The moving contact of a vacuum interrupter ends in a copper stem. A flexible copper link takes the current on from there, and we need the piece that joins the two. Positions are from the stem's axis and its lower end face.

- Stem: 32 mm in diameter, with two flats 30 mm apart at left and right.
- Link: 10 mm thick and 70 mm wide, lying flat under the stem's end from 28 mm in front of the axis, where it bends down, to 26 mm behind it. It has 6.6 mm holes 19 mm to each side, 13.5 mm in front of the axis and 16 mm behind it.
- Current: 1600 A continuous, 31.5 kA for 4 s.
- An M12 nut is tightened under the stem. The piece must then hold the stem, or the bellows above is twisted.
- It moves 11 mm down with the stem as the contacts open, 20,000 times, and must not work loose.
- A fixed bracket leaves 28 mm behind the axis and, with the contacts closed, 30 mm above the end face.
- Three per breaker, 2,400 a year.

Current has to pass from a round stem into a flat link, through joints that can be taken apart. A slit copper block does this: it grips the stem all round and offers the link a flat face.

It is milled from copper bar, 50 x 59 x 24 mm, and silver plated so that the joints keep a low resistance. About 1,700 mm² of its underside meets the link, or 1600 / 1,700 = 0.9 A/mm². Four M6 threads, 13 mm deep, match the link's holes and press it on close to the stem.

The bore repeats the stem's two flats. A spanner on the block therefore holds the stem while the M12 nut is tightened, and no torque reaches the bellows.

A 2 mm slit at the front lets one M8 cross screw close the bore. The screw lies 23 mm from the axis, which leaves 2 mm of copper between its hole and the nearest M6 threads. At the back the block ends at 26 mm, clear of the bracket.

CAD program (CadQuery, mm):

```python
"""Stem clamp."""

import math
import cadquery as cq

STEM_D = 32
STEM_FLATS = 30
CLAMP_BOLTS = [(x, y) for x in (-19, 19) for y in (-13.5, 16)]  # they press the link onto the stem clamp, which carries the current

# Stem bore with two flats
flat_x = STEM_FLATS / 2
flat_y = math.sqrt((STEM_D / 2) ** 2 - flat_x**2)
bore = (
    cq.Workplane("XY")
    .moveTo(flat_x, -flat_y)
    .lineTo(flat_x, flat_y)
    .threePointArc((0, STEM_D / 2), (-flat_x, flat_y))
    .lineTo(-flat_x, -flat_y)
    .threePointArc((0, -STEM_D / 2), (flat_x, -flat_y))
    .close()
    .extrude(24)
)

# Clamping slot
slot = cq.Workplane("XY").box(2, 33, 24, centered=False).translate((-1, -33, 0))

# Pinch bolt: 9 mm on one side of the slot, 8 mm on the other
pinch = cq.Workplane("YZ", origin=(0, -23, 12))
pinch_clearance = pinch.circle(9 / 2).extrude(25)
pinch_thread = pinch.circle(8 / 2).extrude(-25)

# Blind holes from below
bolt_holes = cq.Workplane("XY").pushPoints(CLAMP_BOLTS).circle(6 / 2).extrude(13)

clamp = (
    cq.Workplane("XY")
    .box(50, 59, 24, centered=False)
    .translate((-25, -33, 0))
    .edges("|Z")
    .fillet(5)
    .cut(bore)
    .cut(slot)
    .cut(pinch_clearance)
    .cut(pinch_thread)
    .cut(bolt_holes)
)

result = clamp
```
